We need a stiffener across the inside of a sealed oil tank's front plate, at mid-height: one per transformer, 1,200 a year. Heights count from the tank's base, x from its centre, depths from the plate's rear face.

The plate is 5 mm S235, 732 mm wide between the side walls, with 0.07 N/mm² behind it. Two other stiffeners, 50 mm wide, cross it at heights 235 and 695. A stainless insert, flush behind from x = 49 to 345, holds three low-voltage studs: two at height 600, one at 415. The lower one can carry 208 A at 60 Hz by itself, so no magnetic ring may close round it.

Tie the part to the side walls' stiffeners, which are 50 mm wide and centred at height 488. Their inner faces stand at x = ±341, and their front ends at depth 25. Bushings leave heights 439 to 515 free. Live bolt heads begin at depth 36. Everything lies in hot oil.

Without this belt the plate would be free over 410 mm, from height 260 to 670. The stress would be 0.07 x 410² / (2 x 5²) = 235 MPa, which is the yield of S235. A 50 mm wide belt at height 488 cuts the widest free strip to 203 mm and the stress to 58 MPa.

I use a sawn length of 50 x 25 x 5 mm channel with its legs on the plate, so that the two form a closed box. It is 304 because a mild steel bar would complete a magnetic ring with the plate round the lower stud, and the ring would heat up.

The channel is 716 mm long. Its ends overlap the side stiffeners by 17 mm each, which gives room to weld them into one belt. At 25 mm deep, its back meets their front ends and stays 11 mm from the live bolt heads. It fills heights 463 to 513, inside the strip that the bushings leave.

The part in OpenSCAD (millimetres):

```openscad
// Middle stiffener. Stainless, as it crosses the LV insert between the studs.

$fn = 96;

tank_w = 740;
wall_t = 4;
wall_r = 8;
// three belts of channel against the tank's pressure
stiffener_w = 50;
stiffener_h = 25;
stiffener_t = 5;

eps = 0.01;

// Its back lies on z = 0; its legs are stitch-welded to the plate that it stiffens.
module rolled_channel(length) {
    inner_w = stiffener_w - 2 * stiffener_t;

    difference() {
        translate([-length / 2, -stiffener_w / 2, 0])
            cube([length, stiffener_w, stiffener_h]);
        translate([-length / 2 - eps, -inner_w / 2, stiffener_t])
            cube([length + 2 * eps, inner_w, stiffener_h]);
    }
}

rolled_channel(tank_w - 2 * (wall_t + wall_r));
```
